- Joins a lift link to a forked steel block in a pallet-lifting robot.
- Fork: 40 mm wide overall, with a central slot of 15.4 mm and a 16 mm bore through both cheeks.
- Link: 15 mm thick, with a dry 16 mm bush, swinging through 30° at each lift.
- The pin must stand still in the fork, so that all movement stays in the bush.
- Load: up to 26.5 kN from the link, across the pin.
- It goes in from the outer side. At one of its places a girder then stands 5 mm from the fork's outer face.
- It must not wander out, yet must come out for repair.
- Life: half a million lifts. Yearly need: 1200.

Double shear is easy on this pin: 26,500 / (2 x 200) = 66 MPa. Bending decides the steel. Taken as resting on the middles of the cheeks, the pin sees about 330 MPa, so it is turned from heat-treated 42CrMo4. It is then ground, because a dry bush runs on it.

One pin has two fits. The first 10 mm under the head measure 16.03 mm and press into the outer cheek, which stops the pin from turning. The rest is 15.97 mm, so it slides through the bush and the far cheek without scraping them. The step ends inside the 12.3 mm cheek, clear of the link.

The head is 23 mm across and only 4 mm high, to fit the 5 mm before the girder. At the other end a groove 40.2 mm from the head takes a standard 16 mm circlip. The pin can be pressed out again once that is off and, where a girder stands before its head, the girder too.

The model, in CadQuery:

```python
"""Fork pin."""

import cadquery as cq

PIN_D = 16
BLOCK_W = 40
GIRDER_T = 12

CLIP_D, CLIP_W = 15.2, 1.1  # groove for a DIN 471 circlip 16 x 1


def clip_groove(z):
    return cq.Workplane("XY", origin=(0, 0, z)).circle(PIN_D).circle(CLIP_D / 2).extrude(-CLIP_W)


FORK_GRIP = BLOCK_W + 0.2


def link_pin_outside(grip):
    """The neck under the head is pressed into the first eye against turning; the bush runs on the shank. Both are ground."""
    r, neck, length = PIN_D / 2 - 0.015, PIN_D / 2 + 0.015, GIRDER_T - 2
    return [(11, 4), (11.5, 3.5), (11.5, 0), (neck, 0), (neck, -length), (r, -length - 1.5), (r, -grip - 3), (r - 1, -grip - 4)]


grip = FORK_GRIP

pin = (
    cq.Workplane("XZ")
    .polyline([(0, 4), *link_pin_outside(grip), (0, -grip - 4)])
    .close()
    .revolve(360, (0, 0, 0), (0, 1, 0))
    .cut(clip_groove(-grip))
)

result = pin
```
